Design the case that hangs under the loader's arm, carries the swivelling hand and keeps coolant off its drive.

Datum: pivot axis and rear face; x across, y up, z forward.
- **Arm flange**, 260 wide, underside at y = 278: M10 threads at x = ±116, z = 25 and 190; 8 mm dowels at x = ±116, z = 97; 60 mm cable hole at x = 0, z = 97.
- **Gear unit**, from behind: spigot 129.85 across, 49 long; six M6 screws on a 148 circle.
- **Stop block**, behind: two M10 screws at x = ±33, y = 90.
- **Motor**, 60 square, turned 45 degrees, axis at y = 121, z = 24 to 140. Its mounting plate ends at z = 148, its pulleys at 170. Both need access from the front.

The hand pulls with up to 2,600 N, 190 mm behind the rear face. 120 a year.

A box with this many faces would be a slow weldment, and 120 a year pays for a pattern. So it is sand cast in A356 round a core, then machined at the back, rim and flange.

I part the case at z = 148, level with the motor plate. With the lid off, the belt and pulleys stand in the open. The lid takes six M5 screws in ribs down the side walls.

The body is 206 mm wide with walls of 9 to 10 mm. Draft is 1 degree outside and 1.5 inside. The rear wall is 20 mm, which gives the stop block's M10 threads two diameters. Its 130 mm bore has a 30 degree lead-in for the gear unit's O-ring.

The top flange is 260 wide, with ears 30 mm thick where the M10 screws pass. Tipping about the flange's front edge, the hand loads each rear screw with 2,600 x 400 / 185 / 2 = 2.8 kN.

The part in CadQuery (millimetres):

```python
"""Wrist housing."""

import math
import cadquery as cq

BEAM_HEIGHT = 2310
RAIL_25 = dict(w=23, h=22, pitch=60, screw=6, seat=13, block=(83, 48, 40), under=6, holes=35, deep=9)  # size 25 profile rail
PEDESTAL_Y = -160
LIFT_RAIL_Z = (-140, 1020)
LIFT_STRIP = dict(length=LIFT_RAIL_Z[1] - LIFT_RAIL_Z[0], w=30, stock=15, seat=12, lip=3.5)
ARM, ARM_Z = (150, 6), (-145, 1000)
ARM_BACK = PEDESTAL_Y - RAIL_25["block"][2] - LIFT_STRIP["seat"]
ARM_Y = ARM_BACK - ARM[0] / 2
FLANGE_W = 260
FLANGE_T = 32
FLANGE_SCREWS = (116, (-380, -215))
CABLE_HOLE = 60
PIVOT_HEIGHT, WRIST_BACK, SWIVEL_RANGE = 1855, -190, (-95, 185)
SWIVEL_STOP_SCREWS = (96, 20)
STOP_PIN_AT = (94, 225)
WRIST_W, WRIST_Y, WRIST_DEPTH, WRIST_WALL, WRIST_REAR_WALL, WRIST_FRONT = 206, (-90, 243), 148, 9, 20, 210
WRIST_TOP = BEAM_HEIGHT + ARM_Z[0] - FLANGE_T - PIVOT_HEIGHT
DRAFT, POCKET_DRAFT, EAR = 1, 1.5, (105, 248)
LID_SCREW_X = 95
LID_SCREW_Y = (-20, 70, 200)
HOUSING_ROOM = (WRIST_WALL, 8, 14)
SLEEVE = ((164, -12, 0), (129.85, 0, 49))
SLEEVE_PCD = 148
PITCH = {3: 0.5, 4: 0.7, 5: 0.8, 6: 1, 8: 1.25, 10: 1.5, 12: 1.75, 16: 2, 20: 2.5}
CLEAR = {3: 3.4, 4: 4.5, 5: 5.5, 6: 6.6, 8: 9, 10: 11, 12: 13.5, 16: 17.5, 20: 22}
SEAL_LEAD = (2, 30)


def both(half):
    return (-half, half)


def polar(r, angle):
    return (r * math.cos(math.radians(angle)), r * math.sin(math.radians(angle)))


def middle(ends):
    return (ends[0] + ends[1]) / 2


def taper(length, draft):
    return length * math.tan(math.radians(draft))


def tap_drill(m):
    return math.floor((m - PITCH[m]) * 10 + 0.51) / 10


def tap_blind(points, z, m, depth):
    """A thread of that depth, with two pitches of drilled hole under it."""
    r, bottom = tap_drill(m) / 2, depth + 2 * PITCH[m]
    hole = (
        cq.Workplane("XZ")
        .polyline([
            (0, 0), (m / 2, 0), (m / 2, -depth), (r, -depth), (r, -bottom),
            (0, -bottom - r / math.tan(math.radians(59))),
        ])
        .close()
        .revolve()
        .val()
    )
    return (
        cq.Workplane("XY", origin=(0, 0, z))
        .pushPoints(points)
        .eachpoint(lambda loc: hole.moved(loc), True)
    )


WRIST_BOLTS = [(x, WRIST_BACK - y) for x in both(FLANGE_SCREWS[0]) for y in FLANGE_SCREWS[1]]
WRIST_DOWELS = [(x, WRIST_BACK - ARM_Y) for x in both(FLANGE_SCREWS[0])]
LID_HOLES = [(x, y) for x in both(LID_SCREW_X) for y in LID_SCREW_Y]
LID_TOP = WRIST_Y[1] - 5
STOP_ANGLES = (STOP_PIN_AT[1] + SWIVEL_RANGE[1] - 360, STOP_PIN_AT[1] + SWIVEL_RANGE[0])
STOP_SCREWS = [polar(SWIVEL_STOP_SCREWS[0], middle(STOP_ANGLES) + angle) for angle in both(SWIVEL_STOP_SCREWS[1])]


def wrist_section(z, inset, top):
    return (
        cq.Sketch()
        .push([(0, (WRIST_Y[0] + top) / 2)])
        .rect(WRIST_W - 2 * inset, top - WRIST_Y[0] - 2 * inset)
        .reset()
        .vertices()
        .fillet(12 - inset)
        .reset()
        .moved(cq.Location((0, 0, z)))
    )


def wrist_room(z, inset):
    """The room inside housing and lid, with a rib down each side for each of the lid's screws."""
    wall, rib, corner = HOUSING_ROOM
    return (
        cq.Sketch()
        .push([(0, (WRIST_Y[0] + LID_TOP) / 2)])
        .rect(WRIST_W - 2 * (wall + inset), LID_TOP - WRIST_Y[0] - 2 * (wall + inset))
        .reset()
        .vertices()
        .fillet(corner - inset)
        .reset()
        .push(LID_HOLES)
        .circle(rib + inset, mode="s")
        .reset()
        .clean()
        .moved(cq.Location((0, 0, z)))
    )


def wrist_core():
    return (
        cq.Workplane("XY")
        .placeSketch(
            wrist_room(WRIST_REAR_WALL, taper(WRIST_DEPTH - WRIST_REAR_WALL, POCKET_DRAFT)),
            wrist_room(WRIST_DEPTH, 0),
        )
        .loft(ruled=True)
        .faces("<Z")
        .edges()
        .fillet(3)
    )


def flange(z):
    inset = taper(abs(z - WRIST_DEPTH), DRAFT)
    bottom = WRIST_Y[1] + inset
    return (
        cq.Sketch()
        .push([(0, (bottom + WRIST_TOP) / 2)])
        .rect(FLANGE_W - 2 * inset, WRIST_TOP - bottom)
        .reset()
        .moved(cq.Location((0, 0, z)))
    )


def wrist_casting():
    """The housing's outside as cast, parted at its rim."""
    body = (
        cq.Workplane("XY")
        .placeSketch(
            wrist_section(0, taper(WRIST_DEPTH, DRAFT), WRIST_Y[1] + 20),
            wrist_section(WRIST_DEPTH, 0, WRIST_Y[1] + 20),
        )
        .loft()
    )
    plate = (
        cq.Workplane("XY")
        .placeSketch(flange(0), flange(WRIST_DEPTH), flange(WRIST_FRONT))
        .loft(ruled=True)
    )
    return body.union(plate)


bore = round(SLEEVE[1][0])
rear = cq.Workplane("XY")
top = cq.Workplane("XZ", origin=(0, WRIST_TOP, 0))

housing = (
    wrist_casting()
    .cut(wrist_core())
    .cut(rear.circle(bore / 2).extrude(WRIST_REAR_WALL))
    .cut(cq.Workplane(obj=cq.Solid.makeCone(bore / 2 + taper(*SEAL_LEAD), bore / 2, SEAL_LEAD[0])))
    .cut(rear.pushPoints(STOP_SCREWS).circle(10 / 2).extrude(WRIST_REAR_WALL))
    .cut(rear.polarArray(SLEEVE_PCD / 2, 0, 360, 6).circle(6 / 2).extrude(WRIST_REAR_WALL))
    .cut(tap_blind(LID_HOLES, WRIST_DEPTH, 5, 14))
    .cut(
        top.pushPoints([(0, WRIST_BACK - ARM_Y)])
        .circle(CABLE_HOLE / 2)
        .extrude(WRIST_TOP - LID_TOP + 2 * WRIST_WALL)
    )
    .cut(top.pushPoints(WRIST_DOWELS).circle(8.02 / 2).extrude(WRIST_TOP - WRIST_Y[1]))
    .cut(top.pushPoints(WRIST_BOLTS).circle(CLEAR[10] / 2).extrude(WRIST_TOP - EAR[1]))
)
for side in (-1, 1):
    housing = housing.cut(
        cq.Workplane("XY")
        .center(side * (EAR[0] + FLANGE_W) / 2, middle((WRIST_Y[1], EAR[1])))
        .rect(FLANGE_W - EAR[0], EAR[1] - WRIST_Y[1])
        .extrude(WRIST_FRONT)
    )

result = housing
```
